A 400 W servo sits inside a robot's upper arm and drives the elbow by a toothed belt. It needs a carrier that can slide to tighten the belt. Measure from the motor's axis, with y along the arm.

- Motor: 1.6 kg, flange 60 mm square and 8 thick, pilot 50 mm across and 2.5 high. Four M4 × 14 screws come from the motor's side, on a 70 mm circle at 45°.
- The motor hangs through an opening in the arm, 64 mm in x and 68 in y.
- Seat round it: a flat recess, 66 × 106 mm with 7 mm corners, and M5 threads at x = ±22, y = ±42.
- Belt: pulls about 110 N, within 4° of y.
- Travel along y: 3 mm.
- The motor must come off the carrier on a bench.
- 300 a year, under a sealed cover.

A flat plate does all of this: it bridges the opening, holds the motor by its flange and slides on its seat. I laser-cut it from 4 mm S235, tap it and zinc plate it. Steel matters for the threads. The M4 screws find only the plate's thickness, one diameter, and that is enough in steel for a 1.6 kg motor and 110 N of belt pull.

The plate is 64 × 100 mm with 7 mm corners. In the recess this leaves 3 mm at each end, more than the 1.5 mm it moves either way.

The centre hole is 50.3 mm, an easy fit for the pilot, because the belt's tension sets the motor's place and not the hole. The pilot stays below the plate's face.

Four slots, 5.5 × 8.5 mm, lie along y over the M5 threads. They are out beyond the opening, so the screws clamp the plate on solid metal.

The model, in build123d:

```python
"""J3 motor plate."""

import math
from collections import namedtuple
from build123d import *

REAR = Vector(1, 0, 0)
UP = Vector(0, 0, 1)
Ring = namedtuple("Ring", "count m circle start", defaults=[0])
Motor = namedtuple("Motor", "side stator brake rotor_d rotor_length shaft_d shaft_length pilot_d bolts")
Cut = namedtuple("Cut", "kind points way size depth")
LEAD_IN = 0.5
DRILL_POINT = 140
PITCH = {3: 0.5, 4: 0.7, 5: 0.8, 6: 1, 8: 1.25, 10: 1.5}
CLEAR = {3: 3.4, 4: 4.5, 5: 5.5, 6: 6.6, 8: 9, 10: 11}
SERVO_400 = Motor(60, 64, 30, 32, 40, 14, 25, 50, Ring(4, 4, 70, 45))
J3_PLATE = (64, 100, 4)
J3_SLOTS = tuple((x, y) for x in (-22, 22) for y in (-42, 42))
SLOT_TRAVEL = 3


def frame(origin, way=UP, across=None):
    """A plane that faces way."""
    return Plane(Vector(origin), x_dir=across or (REAR if abs(way.X) < 1e-6 else UP.cross(way) * math.copysign(1, way.X)), z_dir=way)


def at(origin, way=UP, across=None):
    return frame(origin, way, across).location


def spots(pairs, origin=(0, 0, 0), way=UP, across=None):
    return [frame(origin, way, across).from_local_coords((u, v, 0)) for u, v in pairs]


def polar(radius, degrees):
    return radius * math.cos(math.radians(degrees)), radius * math.sin(math.radians(degrees))


def ring(bolts, origin=(0, 0, 0), way=UP):
    return spots([polar(bolts.circle / 2, bolts.start + 360 * k / bolts.count) for k in range(bolts.count)], origin, way)


def feature(kind, points, way, size, depth):
    return Cut(kind, [Vector(p) for p in (points if isinstance(points, list) else [points])], way, size, depth)


def tapped(points, way, m, depth):
    return feature("tap", points, way, m, depth)


def pilot_hole(cut):
    """Diameter and full depth of the drill for a hole."""
    if cut.kind == "tap":
        return round(cut.size - PITCH[cut.size], 1), cut.depth + 3 * PITCH[cut.size]
    return (cut.size - 0.2, cut.depth + 1) if cut.kind == "ream" else (cut.size, cut.depth)


def drill_tip(d):
    return d / 2 / math.tan(math.radians(DRILL_POINT / 2))


def revolved(points, edge=0):
    """A solid round z from a half section of (radius, z); edge rounds its corners."""
    with BuildPart() as solid:
        with BuildSketch(Plane.XZ) as section:
            with BuildLine():
                Polyline(*dict.fromkeys(points), close=True)
            make_face()
            if edge:
                fillet([corner for corner in section.vertices() if corner.X > edge], edge)
        revolve(axis=Axis.Z)
    return solid.part


def chips(cut):
    """What a feature takes away."""
    plane = frame(cut.points[0], cut.way)
    if cut.kind in ("face", "pocket", "groove"):
        with BuildPart() as waste:
            with BuildSketch(plane):
                if cut.kind == "face":
                    Rectangle(1200, 1200)
                elif cut.kind == "pocket":
                    RectangleRounded(*cut.size)
                else:
                    add(sector(*cut.size))
            extrude(amount=-cut.depth or 30, dir=cut.way)
        return [waste.part]
    if cut.kind == "slot":
        (width, slope), (start, end) = cut.size, (plane.to_local_coords(p) for p in cut.points)
        with BuildPart() as waste:
            with BuildSketch(plane):
                SlotCenterPoint((start + end) / 2, end, width)
            extrude(amount=-cut.depth, taper=slope)
        return [waste.part]
    r = cut.size / 2
    section = [(0, 0), (r, 0), (r, -cut.depth)]
    if cut.kind in ("fit", "ream", "lead"):
        section[1:2] = [(r + LEAD_IN, 0), (r, -LEAD_IN)]
    if cut.kind in ("bore", "fit", "lead"):
        section.append((0, -cut.depth))
    else:
        d, depth = pilot_hole(cut)
        section += [(d / 2, -cut.depth), (d / 2, -depth)] * (cut.kind != "drill") + [(0, -depth - drill_tip(d))]
    hole = revolved(section)
    return [at(p, cut.way) * hole for p in cut.points]


def machine(cuts):
    """Cuts the features from the part that is being built."""
    for cut in cuts:
        add(chips(cut), mode=Mode.SUBTRACT)


def contour(circles, inset=0):
    """Lines and tangent arcs round circles (x, y, radius), anticlockwise; a negative radius is a hollow."""
    rounds = [(Vector(x, y), r - inset) for x, y, r in circles]
    pairs = list(zip(rounds, rounds[1:] + rounds[:1]))
    normals = [(b - a).normalized().rotate(Axis.Z, -math.degrees(math.acos((ra - rb) / (b - a).length))) for (a, ra), (b, rb) in pairs]
    with BuildSketch() as outline:
        with BuildLine():
            for ((a, ra), (b, rb)), n, following in zip(pairs, normals, normals[1:] + normals[:1]):
                Line(a + n * ra, b + n * rb)
                TangentArc(b + n * rb, b + following * rb, tangent=(-n.Y, n.X))
        make_face()
    return outline.sketch


def sector(radius, width, start, end, corner, heel=None):
    """A piece of a ring between two angles, with round corners; heel is another radius for the outer two."""
    with BuildSketch() as outline:
        with BuildLine():
            outer = CenterArc((0, 0), radius + width / 2, start, end - start)
            inner = CenterArc((0, 0), radius - width / 2, start, end - start)
            Line(outer @ 1, inner @ 1)
            Line(inner @ 0, outer @ 0)
        make_face()
        if heel:
            fillet(outline.vertices().sort_by_distance((0, 0, 0))[2:], heel)
        fillet(outline.vertices().sort_by_distance((0, 0, 0))[:2] if heel else outline.vertices(), corner)
    return outline.sketch


def box_outline(x0, x1, z0, z1, r):
    return (x0 + r, z0 + r, r), (x1 - r, z0 + r, r), (x1 - r, z1 - r, r), (x0 + r, z1 - r, r)


def motor_threads(motor, sheet):
    return [tapped(ring(motor.bolts, (0, 0, sheet)), UP, motor.bolts.m, sheet + 2)]


def motor_plate(outline, sheet, motor, slots, m, turn=0):
    """Carries a motor; its slots tension the belt."""
    with BuildPart() as plate:
        with BuildSketch():
            add(contour(outline))
            Circle(motor.pilot_d / 2 + 0.15, mode=Mode.SUBTRACT)
            with Locations(*slots):
                SlotCenterToCenter(SLOT_TRAVEL, CLEAR[m], rotation=turn, mode=Mode.SUBTRACT)
        extrude(amount=sheet)
        machine(motor_threads(motor, sheet))
    return plate.part


width, length, sheet = J3_PLATE

result = motor_plate(box_outline(-width / 2, width / 2, -length / 2, length / 2, 7), sheet, SERVO_400, J3_SLOTS, 5, turn=90)
```
